Customers bolt their tools to this flange at the end of a robot arm. A force sensor carries it and must feel the whole load. Heights from the tool face, angles from its pin.

Interfaces:
- Tool, to ISO 9409-1-50-4-M6: four M6 threads from 45° and a 6 mm pin hole at 0°, on a 50 mm circle; 31.5 mm recess; 63 mm boss.
- Sensor hub: 50 mm across, bears at 11.55 mm; spigot 23.8 × 2 mm; four M4 screws reaching 6 mm in, from 22.5°, and two 4 × 8 dowels at 80° and 260°, on a 42 mm circle.
- Fixed body above: 90 mm across, its face at 21.55 mm; its skirt is 81.8 mm across and ends at 16.05 mm. Its 1.5 mm O-ring's groove has an 80 mm floor.

A hard stop brings 100 N·m. Keep dust and splashes out. Yearly need: 4,000.

If the flange touched the fixed body, part of the load would pass the sensor by. Its rim therefore stops 0.5 mm below the body's face and clears the skirt by 0.3 mm all round. Only the O-ring bridges the gap, squeezed to 1.2 mm in the 82.4 mm bore; its slight drag is the price of the seal.

I turn it from 6061-T6, then mill and anodise it. The middle is 11.55 mm thick. The M6 threads are 8.5 mm deep and their core holes 10.1 mm, which leaves 1.45 mm closed, so nothing leaks through them. I mill these core holes flat at the bottom: a drill's 118° point would reach 1.5 mm deeper and break through. Under the recess a 2.55 mm web stays.

At 22.5° the sensor's threads lie between the tool's holes, with 4.8 mm of metal to the nearest one. The sensor's spigot has 0.2 mm of play, and the dowels locate it. They can take the torque alone: 100 / 0.042 = 2.4 kN, or 149 MPa on 4 × 4 mm.

Outside the boss the plate is only 4 mm thick, since that part carries just the seal.

CAD program (OpenSCAD, mm):

```openscad
/* Tool flange. Hangs on the force sensor alone, led in by its spigot and located by two dowels; an O-ring bridges the gap to the body.
The tool face lies at z = -51.55 and looks down; its pin hole is toward +x. */

$fn = 96;
eps = 0.01;

TOOL_REACH = 116.55;
PITCH = 0.7;  // M4
RUN_OUT = 3;  // pitches of core hole under a blind thread
LEAD_IN = 0.5;
EDGE_BREAK = 0.3;
DOWEL = 4;
DOWEL_LENGTH = 8;

RADIUS = 45;
PORT_Z = 56;  // height of the port's axis
BAND = 9;  // width of the black ring

TOOL_FACE = -(TOOL_REACH - PORT_Z - BAND);
TOOL_BOSS_R = 31.5;
TOOL_BOSS = 7.5;
TOOL_RECESS_R = 15.75;
TOOL_RECESS = 6.5;
TOOL_BOLT_R = 25;
TOOL_BOLTS = [45, 135, 225, 315];
TOOL_PIN = 6;
TOOL_PIN_DEPTH = 6.5;
TOOL_THREAD = 8.5;
TOOL_CORE = 10.1;
SENSOR_TOP = -30;
SENSOR_HEIGHT = 10;
TOOL_SEAL_R = 40;
SENSOR_INNER_R = 21;
SENSOR_INNER = [22.5, 112.5, 202.5, 292.5];
SENSOR_SPIGOT_R = 12;
INNER_DOWELS = [80, 260];

module around(radius, angles, z) {
    for (angle = angles)
        translate([radius * cos(angle), radius * sin(angle), z])
            children();
}

// A hole from the current location up.
module hole_up(r, depth) {
    translate([0, 0, -eps])
        cylinder(r = r, h = depth + eps);
}

// A hole from the current location down.
module hole_down(r, depth) {
    translate([0, 0, -depth])
        cylinder(r = r, h = depth + eps);
}

// Blind thread at the current location, with the core hole under it.
module tapped(size, depth) {
    hole_down(size / 2, depth);
    hole_down((size - PITCH) / 2, depth + RUN_OUT * PITCH);
}

module tool_flange_profile() {
    top = SENSOR_TOP - 0.5;
    floor_z = SENSOR_TOP - SENSOR_HEIGHT;
    bore = TOOL_SEAL_R + 1.2;
    boss = TOOL_BOSS_R - 0.01;
    shoulder = TOOL_FACE + TOOL_BOSS;
    rim_chamfer = 2;
    spigot_chamfer = 0.3;

    polygon([
        [0, TOOL_FACE + TOOL_RECESS],
        [TOOL_RECESS_R, TOOL_FACE + TOOL_RECESS],
        [TOOL_RECESS_R, TOOL_FACE + LEAD_IN],
        [TOOL_RECESS_R + LEAD_IN, TOOL_FACE],
        [boss - LEAD_IN, TOOL_FACE],
        [boss, TOOL_FACE + LEAD_IN],
        [boss, shoulder],
        [RADIUS - rim_chamfer, shoulder],
        [RADIUS, shoulder + rim_chamfer],
        [RADIUS, top - EDGE_BREAK],
        [RADIUS - EDGE_BREAK, top],
        [bore + LEAD_IN, top],
        [bore, top - LEAD_IN],
        [bore, floor_z],
        [SENSOR_SPIGOT_R + spigot_chamfer, floor_z],
        [SENSOR_SPIGOT_R, floor_z - spigot_chamfer],
        [SENSOR_SPIGOT_R, floor_z - 2.5],
        [0, floor_z - 2.5]
    ]);
}

difference() {
    rotate_extrude($fn = 192)
        tool_flange_profile();

    // blind, so that they don't pass the seal by
    around(TOOL_BOLT_R, TOOL_BOLTS, TOOL_FACE) {
        hole_up(3, TOOL_THREAD);
        hole_up(2.5, TOOL_CORE);
    }

    translate([TOOL_BOLT_R, 0, TOOL_FACE])
        hole_up(TOOL_PIN / 2, TOOL_PIN_DEPTH);

    around(SENSOR_INNER_R, SENSOR_INNER, SENSOR_TOP - SENSOR_HEIGHT)
        tapped(4, 7);

    around(SENSOR_INNER_R, INNER_DOWELS, SENSOR_TOP - SENSOR_HEIGHT)
        hole_down(DOWEL / 2, DOWEL_LENGTH / 2);
}
```
